- Ties the long members of a spinning wafer cage together at its loading end. Two carriers pass through it.
- Datum: the rotor's axis and this part's outer face; angles from the top.
- Five round members of 25 mm end 8 mm behind the datum: at radius 142 (0° and ±74°) and 146 (±150.5°). Each is hollow and must be purged and leak-tested from this side.
- Two flat members, 27 × 8 on edge, end there too: radius 132.5, ±30°.
- Two 20 mm guides at radius 123, ±97°, reach to 1 mm behind the datum.
- With all play taken up, the carriers' rails reach a radius of 127.8 mm. Gloved hands push them in.
- Swept diameter at most 350 mm.
- 2,500 rpm, deionised water, acid traces, 80 °C.
- Balance is trimmed here, differently on each rotor.
- 100 a year.

The carriers' rails set the bore: 256 mm clears their 127.8 mm radius, and a 3 mm lead-in at the mouth guides them in. I make the ring from 316L plate, laser-cut, turned all over to 316 mm diameter and 10 mm thick, then milled.

Seats 2 mm deep, with 0.4 mm of play, locate the tubes and flat bars for welding. The guides need full through holes, because they reach almost to the front face; these holes break into the bore. The two lower tubes stand 0.5 mm proud of the rim. A round seat alone would leave feather edges there, so it opens outward through an 18 mm mouth.

A 3 mm vent behind each of the five tubes lets the welder purge it and test it for leaks. Each vent is then closed with a welded plug: left open, it would let rinse water into the tube and upset the balance. The three larger holes, one of 8 mm and two of 14 mm, are one rotor's balance trim and are drilled after welding.

The model, in FreeCAD:

```python
"""Front ring. Its outer face lies on z = 0, with the cage toward +Z. Angles here run from +X, so the top is at 90."""

import FreeCAD as App
import Part
from FreeCAD import Vector
from math import cos, radians, sin

RING_D = 316
BORE_D = 256
FRONT_T = 10
EDGE = 0.5
LEAD_IN = 3  # guides the cassette into the front ring
SEAT, PLAY = 2, 0.4  # depth and play of the seats that locate the long members for welding
MOUTH = 18  # where a lower tube's seat opens through a rim
TUBE_D = 25
ROD_D = 20
BAR_W, BAR_T, BAR_CORNER = 27, 8, 1.5
BAR_RELIEF = 2  # its seat's outline runs on inward by this, in the open bore
TUBE_R, BAR_R = 142, 132.5
LOWER_AT = [(146, -90 + side * 29.5) for side in (1, -1)]
LATERAL_AT = [(TUBE_R, 90 - side * 74) for side in (1, -1)]
TOP_AT = (TUBE_R, 90)
TUBES_AT = [*LOWER_AT, *LATERAL_AT, TOP_AT]
ROD_AT = [(123, 90 - side * 97) for side in (1, -1)]
BAR_AT = [(BAR_R, 90 - side * 30) for side in (1, -1)]
BAR_SEAT_AT = [(r - BAR_RELIEF / 2, angle) for r, angle in BAR_AT]
VENT_D = 3
FRONT_TRIM = [(8, (146, 199)), (14, (144, 29)), (14, (144, 51))]  # through holes, by size and place


def at(place, z):
    """A place round the axis, with its X pointing outward."""
    r, angle = place
    return App.Placement(
        Vector(r * cos(radians(angle)), r * sin(radians(angle)), z),
        App.Rotation(Vector(0, 0, 1), angle),
    )


def seats():
    """The seats that take the tubes and the retainer bars."""
    tube = Part.makeCylinder((TUBE_D + PLAY) / 2, FRONT_T)
    mouth = Part.makeBox(TUBE_D, MOUTH, FRONT_T, Vector(0, -MOUTH / 2, 0))
    lower = tube.fuse(mouth).removeSplitter()

    length, width = BAR_W + BAR_RELIEF + PLAY, BAR_T + PLAY
    bar = Part.makeBox(length, width, FRONT_T, Vector(-length / 2, -width / 2, 0))
    corners = [e for e in bar.Edges if e.BoundBox.ZLength > FRONT_T / 2]
    bar = bar.makeFillet(BAR_CORNER + PLAY / 2, corners)

    placed = [(lower, place) for place in LOWER_AT]
    placed += [(tube, place) for place in [*LATERAL_AT, TOP_AT]]
    placed += [(bar, place) for place in BAR_SEAT_AT]
    return [shape.transformed(at(place, FRONT_T - SEAT).toMatrix()) for shape, place in placed]


def hole(d, place):
    """A through hole."""
    return Part.makeCylinder(d / 2, FRONT_T + 2, at(place, -1).Base)


bore_r, ring_r = BORE_D / 2, RING_D / 2
profile = Part.makePolygon([
    Vector(bore_r + LEAD_IN, 0, 0),
    Vector(ring_r - EDGE, 0, 0),
    Vector(ring_r, 0, EDGE),
    Vector(ring_r, 0, FRONT_T - EDGE),
    Vector(ring_r - EDGE, 0, FRONT_T),
    Vector(bore_r + EDGE, 0, FRONT_T),
    Vector(bore_r, 0, FRONT_T - EDGE),
    Vector(bore_r, 0, LEAD_IN),
    Vector(bore_r + LEAD_IN, 0, 0),
])
ring = Part.Face(profile).revolve(Vector(0, 0, 0), Vector(0, 0, 1), 360)
ring = ring.cut(seats())

holes = [hole(ROD_D + PLAY, place) for place in ROD_AT]
holes += [hole(VENT_D, place) for place in TUBES_AT]
holes += [hole(d, place) for d, place in FRONT_TRIM]
ring = ring.cut(holes)

result = ring.removeSplitter()
Part.show(result)
```
